- Two of these clamp a small gearmotor between them and hang it under a robot's deck. 20 a year.
- Datum: the middle between the gearbox's two cross holes, which are 3.2 mm across and 17.5 mm apart, one above the other.
- The gearbox is 22 mm high and its top face bears on the deck's underside, 11 mm above the datum. The deck is 4 mm thick, and the bracket passes up through it. The deck's slots are 12.2 × 3.2 mm, and beside them it is cut away for the upper screw's head and nut.
- Two M3 screws run through both brackets and the gearbox.
- The wheel stands outside the gearbox. When a hand leans on the robot, the gearbox tilts about its outer edge and pulls the inner bracket down with about 50 N.
- The motor's stall torque is 0.15 N m.
- Pupils change motors with a hex key and a spanner.

A flat T does the job: its stem drops through a slot in the deck, and its head rests on top. It needs no fastener in the deck, and the two cross screws that hold the motor also lock the brackets in place.

It is laser-cut from 3 mm acrylic. The stem is 12 mm wide. At a screw hole 8.6 × 3 mm remains, so a pull of 50 N gives 50 / 25.8 = 1.9 MPa, far below acrylic's strength.

The head is 18 mm wide and 4 mm high, so it overhangs the stem by 3 mm on each side. Its underside lies 15 mm above the datum, which is the 11 mm to the deck plus the deck's 4 mm. The head is stressed more than the stem: each overhang carries 25 N, at worst at its tip, and its root is 3 mm thick and 4 mm high. That gives 25 × 3 / (3 × 4² / 6) = 9.4 MPa. The sharp inner corner can treble this to 28 MPa, still under half of acrylic's 70 MPa.

The holes are 3.4 mm, 17.5 mm apart. The stem ends 13.5 mm below the datum, which leaves 3 mm of material under the lower hole. The outer corners are rounded to 1.5 mm.

CAD program (CadQuery, mm):

```python
"""Motor bracket. Lies in XY with its origin between the two screws."""

import cadquery as cq

WHEEL_D = 66
AXLE_Z = WHEEL_D / 2
SHEET = 3
DECK_Z = 44
DECK_T = 4
M3_HOLE = 3.4
DECK_TOP = DECK_Z + DECK_T
MOUNT_PITCH = 17.5
BRACKET_W = 12
BRACKET_HEAD_W = 18
BRACKET_HEAD_H = 4
BRACKET_BELOW = 13.5

head = cq.Workplane("XY", origin=(0, DECK_TOP - AXLE_Z, 0)).box(
    BRACKET_HEAD_W, BRACKET_HEAD_H, SHEET, centered=(True, False, False)
)
stem = cq.Workplane("XY", origin=(0, -BRACKET_BELOW, 0)).box(
    BRACKET_W, DECK_TOP - AXLE_Z + BRACKET_BELOW, SHEET, centered=(True, False, False)
)

bracket = (
    head.union(stem)
    .edges("|Z and (<Y or >Y)")
    .fillet(SHEET / 2)
    .faces(">Z")
    .workplane(origin=(0, 0, SHEET))
    .pushPoints([(0, -MOUNT_PITCH / 2), (0, MOUNT_PITCH / 2)])
    .hole(M3_HOLE)
)

result = bracket
```
